Two of these carry the sheet-steel cover round the moving mast of a lifting table, one at each end; that makes 160 a year. Each sits across the top edge of a 25 mm thick steel plate, whose end gives it 92 mm of length to stand on. The cover comes in two halves, one on each side of the plate. Their inward flanges lie with their undersides 10 mm above the plate's edge, reach from 145 to 183 mm from the plate's middle, and are fixed by M4 screws 157 mm from it. A half weighs about 5 kg, shared by both ends, and someone may lean on it with 200 N. The table's head comes down to 27 mm above the plate's edge. On each side of the plate a steel upright slides past, which reaches out to 135 mm from the plate's middle; beside the uprights only the last 30 mm of the plate's length are free for the bar.

A plain bar does this. The plate's edge and the flanges' undersides are 10 mm apart, so a 10 mm thick flat bar fills the height without packing. I saw it 330 mm long, which puts 20 mm of bar under each flange and keeps the ends 18 mm off the cover's walls.

At 30 mm width, 200 N on one end screw give 200 x 144.5 mm = 29 N m at the plate's face, and 29,000 / 500 mm³ = 58 MPa. That is comfortable for 6061-T6, which also taps well for the M4 screws. Two countersunk M5 screws, 15 mm apart along the plate's edge, hold the middle. Being two, they stop the bar from turning, and their cones centre it. Sawing and four holes are all the shaping there is.

The bar stands 2 mm past the plate's end, and so clears the uprights by 2 mm. Flush with the end, it would fill all of the 30 mm that they leave, and rub along them with no gap. I ask the plate's designer to set the M5 threads 5.5 and 20.5 mm from the plate's end, and the cover's designer to set the M4 screws' holes in the flanges 13 mm in from that end. Both are 2 mm nearer to the ends than a flush bar would have them. The outer M5 thread keeps 3 mm of steel beside it.

The model, in build123d:

```python
"""Cover arm."""

import math
from functools import cache
from build123d import *

CLEARANCE = {3: 3.4, 4: 4.5, 5: 5.5, 6: 6.6, 8: 9, 10: 11, 12: 13.5}
SUNK_HEAD = 2.24  # times the thread's diameter
MAST_EAR = (302, 388, 413)
COVER_ARM = (30, 330, 10)
MAST_STOP_T = 8
PEDESTAL = {"lower": (330, 180, 20, 405), "middle": (335, 185, 120, 425), "upper": (340, 190, 145, 440)}  # half length, half width, from, to
PEDESTAL_FLANGE = 40
WAYS = {"+x": (1, 0, 0), "-x": (-1, 0, 0), "+y": (0, 1, 0), "-y": (0, -1, 0), "+z": (0, 0, 1), "-z": (0, 0, -1)}
CUT = Mode.SUBTRACT


def both(size, middle=0):
    return (middle - size, middle + size)


def grid(first, second):
    return [(a, b) for a in first for b in second]


def spots(way, level, points):
    """Places on the plane at that level, given by the two other coordinates; their z points out along way."""
    k = "xyz".index(way[1])
    return [Location(Plane((*p[:k], level, *p[k:]), (0, 1, 0) if k == 0 else (1, 0, 0), WAYS[way])) for p in points]


def deeper(places, depth):
    return [at * Pos(0, 0, -depth) for at in places]


def rounded_path(points, closed):
    """Lines through the points; a point (a, b, radius) is rounded."""
    flat, ends = [Vector(p[0], p[1]) for p in points], []
    for k, p in enumerate(points):
        here = flat[k]
        if len(p) < 3 or not p[2]:
            ends.append((here, None, here))
            continue
        back, on = (flat[k - 1] - here).normalized(), (flat[(k + 1) % len(flat)] - here).normalized()
        half = math.radians(back.get_angle(on)) / 2
        reach = p[2] / math.tan(half)
        ends.append((here + back * reach, here + (back + on).normalized() * (p[2] / math.sin(half) - p[2]), here + on * reach))
    edges = []
    for k, (start, middle, end) in enumerate(ends):
        if middle is not None:
            edges.append(Edge.make_three_point_arc(start, middle, end))
        following = ends[(k + 1) % len(ends)][0]
        if (closed or k < len(ends) - 1) and (following - end).length > 1e-6:
            edges.append(Edge.make_line(end, following))
    return Wire(edges)


def outline(points, *voids):
    face = Face(rounded_path(points, True), [v if isinstance(v, Wire) else rounded_path(v, True) for v in voids])
    return face if face.normal_at().Z > 0 else -face


def frame_of(first, second, radius=0):
    """The corners of a rectangle."""
    return [(first[0], second[0], radius), (first[1], second[0], radius), (first[1], second[1], radius), (first[0], second[1], radius)]


def prism(axis, span, section, mode=Mode.ADD, taper=0):
    """Extrudes a section, given in the two other coordinates, from one end of span to the other."""
    face = section if isinstance(section, Face) else outline(section)
    plane = {"x": Plane.YZ.offset(span[0]), "y": Plane.XZ.offset(-span[0]), "z": Plane.XY.offset(span[0])}[axis]
    way, face = Vector(WAYS["+" + axis]) * math.copysign(1, span[1] - span[0]), plane * face
    return extrude(face if face.normal_at().dot(way) > 0 else -face, abs(span[1] - span[0]), taper=taper, mode=mode)


def block(x, y, z, radius=0, mode=Mode.ADD):
    return prism("z", z, frame_of(x, y, radius), mode)


def holes(places, diameter, depth, above=0):
    """Holes into the face; above clears what stands proud of it."""
    with Locations(*deeper(places, -above)):
        Cylinder(diameter / 2, depth + above, align=(Align.CENTER, Align.CENTER, Align.MAX), mode=CUT)


def clear(places, thread, depth, above=0):
    holes(places, CLEARANCE[thread], depth, above)


def sunk(places, thread, depth, above=0):
    """Clearance holes, countersunk for ISO 10642."""
    clear(places, thread, depth)
    head, hole = SUNK_HEAD * thread / 2, CLEARANCE[thread] / 2
    with Locations(*deeper(places, head - hole)):
        Cone(hole, head + above, head - hole + above, align=(Align.CENTER, Align.CENTER, Align.MIN), mode=CUT)


COVER_ARM_X = MAST_EAR[0] + 2 - COVER_ARM[0] / 2  # it stands 2 past the plate's end, to clear the uprights
BAR_FIXINGS = {name: spots("+z", height, grid(both(7.5), [0])) for name, height in (("Mast stop", MAST_STOP_T), ("Cover arm", COVER_ARM[2]))}
PEDESTAL_POINTS = {name: grid(both(COVER_ARM_X), [-half + PEDESTAL_FLANGE - 12]) for name, (_, half, _, _) in PEDESTAL.items()}


@cache
def make_cover_arm():
    with BuildPart() as part:
        block(both(COVER_ARM[0] / 2), both(COVER_ARM[1] / 2), (0, COVER_ARM[2]))
        sunk(BAR_FIXINGS["Cover arm"], 5, COVER_ARM[2])
        holes(spots("+z", COVER_ARM[2], grid([0], both(PEDESTAL_POINTS["middle"][0][1]))), 4, COVER_ARM[2])
    return part.part


result = make_cover_arm()
```
